Design the cradle that tilts a webcam, from 25° down to 90° up. All x are along the tilt axis, positive to the left, in mm.

On the right a servo horn drives it: face at x = −27.6, 22 across, with a collar 7.9 across and 1.5 high and four M2 holes on a 16.5 circle. On the left it runs on a flanged bearing, 8 across and 4 wide, with a flange 9.5 across and 0.9 thick; the bearing's outer end is at x = 27.4. The fixed bracket between them ends at x = 21 and stays within 24 of the axis on the side where the cradle swings. The horn is bolted on first and then slides 3.3 to the left onto its spline, with the bearing not yet fitted.

The webcam sits in front on two foam pads, 16 wide and 22 high, centred at x = −17 and 9, and is tied on. With its payload it puts 0.12 N m on the axis. Yearly need: 200.

The cradle needs two holes truly in line and a flat face for the webcam. I laser-cut a strip of 2 mm 5052-H32, bend it twice into a U, and ream both centre holes together after bending, so that bending errors do not tilt the axis.

The right arm's inner face lies on the horn at x = −27.6. The left arm's is at 24.5, so the bearing's flange rests on its outside. That leaves 3.5 mm to the fixed bracket, just enough for the horn's 3.3 mm slide.

Both centre holes are 7.99 mm: a light press for the bearing, and 0.09 mm of play on the horn's collar. Both arms carry the same four M2 holes.

The strip is 25 mm wide, which covers the 22 mm horn and the 22 mm pads. The web's front face is 42 mm ahead of the axis and its back 40 mm, so it swings 16 mm clear of the bracket. Its flat part, from x = −25.6 to 22.5, holds both pads.

CAD program (CadQuery, mm):

```python
"""U bracket. About the tilt axis, the web toward -y."""

import cadquery as cq

M2_HOLE = 2.4
SERVO_UP = 10
SERVO_BOSS_H = 1.6
SPLINE_H = 3.8
SPLINE_TOP = SERVO_UP + SERVO_BOSS_H + SPLINE_H
HORN_PCD = 16.5
HORN_FACE = SPLINE_TOP + 1.2
SHEET_T, BEND_R = 2, 2
EAR_X = -11
IDLE_X = 21
U_W, U_REACH = 25, 42
BEARING_D = 8
BEARING_W = 4
BEARING_FLANGE_T = 0.9
BEARING_SEAT = BEARING_D - 0.01  # press fit
NUTS = {2: (4, 1.6), 2.5: (5, 2), 3: (5.5, 2.4)}  # ISO 4032
PIVOT_L = NUTS[3][1] + BEARING_W  # a nut locks the bearing on its screw, and leaves the left arm room while the horn goes onto its spline
U_RIGHT, U_LEFT = EAR_X - HORN_FACE, IDLE_X + PIVOT_L - BEARING_FLANGE_T - SHEET_T  # inner faces of the arms
BEND_OUT = BEND_R + SHEET_T


def horn_pattern(centre):
    """Holes for a round servo horn: its collar and four M2 screws."""
    return (
        cq.Workplane("YZ")
        .circle(centre / 2)
        .extrude(U_REACH, both=True)
        .union(
            cq.Workplane("YZ")
            .polarArray(HORN_PCD / 2, 0, 360, 4)
            .circle(M2_HOLE / 2)
            .extrude(U_REACH, both=True)
        )
    )


# the bent strip, up to the tilt axis
bracket = (
    cq.Workplane("XY")
    .moveTo(U_RIGHT - SHEET_T, 0)
    .lineTo(U_RIGHT - SHEET_T, BEND_OUT - U_REACH)
    .tangentArcPoint((BEND_OUT, -BEND_OUT))
    .lineTo(U_LEFT - BEND_R, -U_REACH)
    .tangentArcPoint((BEND_OUT, BEND_OUT))
    .lineTo(U_LEFT + SHEET_T, 0)
    .lineTo(U_LEFT, 0)
    .lineTo(U_LEFT, BEND_OUT - U_REACH)
    .tangentArcPoint((-BEND_R, -BEND_R))
    .lineTo(U_RIGHT + BEND_R, SHEET_T - U_REACH)
    .tangentArcPoint((-BEND_R, BEND_R))
    .lineTo(U_RIGHT, 0)
    .close()
    .extrude(U_W / 2, both=True)
)

# round ends of the arms
for x, s in ((U_RIGHT, -1), (U_LEFT, 1)):
    bracket = bracket.union(
        cq.Workplane("YZ", origin=(x, 0, 0)).circle(U_W / 2).extrude(s * SHEET_T)
    )

result = bracket.cut(horn_pattern(BEARING_SEAT))  # the centre hole also seats the 3 x 8 x 4 flanged bearing
```
